Spent air leaves the pump through a G3/4 female port, and this cap hangs the muffler on it. Datum: the port's face; z outwards along its axis.

The port is threaded 28 mm deep. The muffler's body is a steel tube, 78 mm outside, 0.6 mm thick and 146 mm long, starting at z = 22, with a 3 mm felt sleeve inside. Two M4 tie rods at 25 mm either side of the axis pull a far cap against it; their near ends lie at z = 31. The fitter screws the finished muffler in with a spanner.

Air arrives in pulses through about 95 mm² of valve opening, cold and sometimes wet, and the cap shouldn't throttle it. 5,000 a year.

Neck, spanner hexagon, dish and rod bosses join in one A380 die casting; only the neck and the rod holes are machined. Bare aluminium will do in damp exhaust air.

The bore tapers from 20 mm to about 18 mm at the port end. That is some 257 mm², well over twice the valve's opening, so it doesn't throttle.

The neck reaches 14 mm into the port, with a relief groove by the face so that the thread can be turned right up to it. A 30 mm hexagon fills the space between port and dish.

The dish is 86 mm across and 3 mm thick. Its 7 mm skirt surrounds the tube's end with slight clearance and widens towards its mouth, which guides the tube in. Two bosses rise 17 mm inside, to z = 39, so each tie rod engages 8 mm, twice its diameter.

The model, in FreeCAD:

```python
"""Muffler neck cap."""

import math

import FreeCAD as App
import Part
from FreeCAD import Vector

DRAFT, CAST_DRAFT = 0.5, 1.5
G34_D = 26.44
TIE_TAP = (4, 3.3, 9.5, 11)
CAP_R = 43
CAP_T = 3
SKIRT = 7
NECK_THREAD = 14
HEX_AF = 30
HEX_H = 19
SHELL_R = 39
TIE_R = 25
TIE_BOSS = 17
SHELL_Z = HEX_H + CAP_T


def revolved(*points):
    """A round body about Z from its half section; a third number rounds that corner."""
    section = [Vector(p[0], 0, p[1]) for p in points]
    face = Part.Face(Part.makePolygon(section + section[:1]))
    body = face.revolve(Vector(0, 0, 0), Vector(0, 0, 1), 360)
    for r, z, radius in [p for p in points if len(p) == 3]:
        corner = [e for e in body.Edges if isinstance(e.Curve, Part.Circle)
                  and abs(e.Curve.Radius - r) < 1e-4 and abs(e.Curve.Center.z - z) < 1e-4]
        body = body.makeFillet(radius, corner)
    return body


def peg(start, way, d, length, draft=DRAFT):
    """A drafted round boss or cored hole, d across at its start."""
    return Part.makeCone(d / 2, d / 2 - length * math.tan(math.radians(draft)), length, start, way)


def drilled(d, depth):
    """A blind hole down from z = 0, with the drill's point."""
    return revolved((0, 0), (d / 2, 0), (d / 2, -depth), (0, -depth - d / 2 * math.tan(math.radians(20))))


def tapped(thread, drill, thread_depth, depth):
    thread_hole = Part.makeCylinder(thread / 2, thread_depth, Vector(0, 0, -thread_depth))
    return drilled(drill, depth).fuse(thread_hole)


def hexagon(af, z):
    """A hexagonal wire, af across flats, with a corner on +x."""
    corner_r = af / 2 / math.cos(math.radians(30))
    corners = [Vector(corner_r * math.cos(math.radians(a)), corner_r * math.sin(math.radians(a)), z)
               for a in range(0, 360, 60)]
    return Part.makePolygon(corners + corners[:1])


def neck_cap_casting(stock=0):
    r = G34_D / 2 + stock
    low_af = HEX_AF - 2 * HEX_H * math.tan(math.radians(1))
    cap = Part.makeLoft([hexagon(low_af, 0), hexagon(HEX_AF, HEX_H)], True, True)
    body = revolved((0, -NECK_THREAD), (r - stock / 2, -NECK_THREAD), (r, 0), (r, HEX_H), (CAP_R - 0.3, HEX_H, 3),
                    (CAP_R, SHELL_Z + SKIRT), (SHELL_R + 0.5, SHELL_Z + SKIRT), (SHELL_R + 0.1, SHELL_Z), (0, SHELL_Z))
    bosses = [peg(Vector(x, 0, SHELL_Z), Vector(0, 0, 1), 9, TIE_BOSS, CAST_DRAFT) for x in (-TIE_R, TIE_R)]
    cap = cap.multiFuse([body] + bosses).removeSplitter()
    return cap.cut(peg(Vector(0, 0, SHELL_Z), Vector(0, 0, -1), 20, SHELL_Z + NECK_THREAD, CAST_DRAFT))


r, root = G34_D / 2, G34_D / 2 - 1.3
cap = neck_cap_casting()  # G3/4 male
cap = cap.cut(revolved((root, -3), (r + 1, -3), (r + 1, 0), (root, 0)))
cap = cap.cut(revolved((root, -NECK_THREAD), (r + 1, -NECK_THREAD), (r + 1, 2.3 - NECK_THREAD)))
for x in (-TIE_R, TIE_R):
    cap = cap.cut(tapped(*TIE_TAP).translated(Vector(x, 0, SHELL_Z + TIE_BOSS)))

result = cap.removeSplitter()
Part.show(result)
```
